Job: carry a bonded solid tyre, bore 124 and 54 wide, on a robot's 20 mm axle with a 6 x 6 x 20 key. Eight hundred a year.

All positions run outward from the chassis side plate. The tyre's middle is at 43 mm. The hub must bear on a bearing's inner ring at 34, and that ring is 27 across. Its other end, at 62, meets a 30 mm washer under an M8 screw. The key's middle is at 48.

A fixed bearing housing stands in the way: 52 across out to 39.2, and 74 across with screw heads out to 11. Its bore is 42, with a circlip of 37.5 bore between 34.1 and 35.9.

Worst loads are 294 N down, 250 N sideways at the tread (85 radius) and 28 N m. Floors are dry and dusty. Keep it light, because people lift the robot.

The housing reaches almost to the tyre's middle, so the rim has to be a deep cup round it. I turn it from 6061 bar. At this volume a casting die would still need all the bores machined.

The rim is 124 across and 50 wide, so the tyre covers both edges. Its wall is 4 mm. A 7 mm web stands from 46 to 53, 6.8 mm clear of the housing's end.

The hub steps down inward: 38 mm, then 30 inside the housing's mouth, then a 25 mm nose 2 long. The nose passes the circlip and touches only the inner ring. The broached keyway cuts right through it, which still leaves most of the ring bearing.

Key pressure at peak is 28 N m / 10 mm = 2,800 N, over 14 × 2.4 mm: 83 MPa, well under the alloy's yield. Six 22 mm holes lighten the web. Tumbling finishes it.

CAD program (build123d, mm):

```python
"""Wheel rim."""

import math
from build123d import *

LEAD_IN = 0.5
CHASSIS_X = 180
TRACK = 446
WHEEL_MID = TRACK / 2 - CHASSIS_X
AXLE_D = 20
AXLE_BEARING = (20, 42, 12)
OUTER_BEARING = 22
HUB_END = 62
RIM_D, RIM_W, RIM_WALL, RIM_WEB, HUB_D, RIM_HOLE, RIM_PCD = 124, 50, 4, (46, 53), 38, 22, 78
HUB_NOSE = 25  # the rim bears on the bearing's inner ring with a short nose, which the keyway cuts right through
DOWN = (Align.CENTER, Align.CENTER, Align.MAX)


def polar(r, angle, middle=(0, 0)):
    return middle[0] + r * math.cos(math.radians(angle)), middle[1] + r * math.sin(math.radians(angle))


def circle_of(pcd, count=4, start=45, middle=(0, 0)):
    return [polar(pcd / 2, start + k * 360 / count, middle) for k in range(count)]


def on_top(points, z):
    return [Pos(x, y, z) for x, y in points]


def bore(d, depth):
    Cylinder(d / 2, depth, align=DOWN, mode=Mode.SUBTRACT)


def half_section(*outline):
    """A section to revolve about Z, from corners (diameter, z); a third number chamfers that corner."""
    points, drawn = [Vector(c[0] / 2, c[1]) for c in outline], []
    for k, (corner, p) in enumerate(zip(outline, points)):
        neighbours = points[k - 1], points[(k + 1) % len(points)]
        drawn += [p + (q - p).normalized() * corner[2] for q in neighbours] if len(corner) > 2 else [p]
    with BuildSketch(Plane.XZ) as section:
        Polygon(*drawn, align=None)
    return section.sketch


def keyway_top(d, width):
    return d / 2 + 0.4 * width + 0.3


def keyway(d, width):
    """A DIN 6885 keyway through a hub, on its +x side."""
    Box(keyway_top(d, width), width, 200, align=(Align.MIN, Align.CENTER, Align.CENTER), mode=Mode.SUBTRACT)


inner, outer, nose, well = WHEEL_MID - RIM_W / 2, WHEEL_MID + RIM_W / 2, OUTER_BEARING + AXLE_BEARING[2], RIM_D - 2 * RIM_WALL
with BuildPart() as rim:
    revolve(half_section((AXLE_D, nose, LEAD_IN), (HUB_NOSE, nose), (HUB_NOSE, nose + 2), (30, nose + 2), (30, nose + 7), (HUB_D, nose + 7), (HUB_D, RIM_WEB[0]),
                         (well, RIM_WEB[0]), (well, inner), (RIM_D, inner, 1), (RIM_D, outer, 1), (well, outer), (well, RIM_WEB[1]),
                         (HUB_D, RIM_WEB[1]), (HUB_D, HUB_END), (AXLE_D, HUB_END)), Axis.Z)
    with Locations(*on_top(circle_of(RIM_PCD, 6, 30), RIM_WEB[1])):
        bore(RIM_HOLE, RIM_WEB[1] - RIM_WEB[0])
    keyway(AXLE_D, 6)

result = rim.part
```
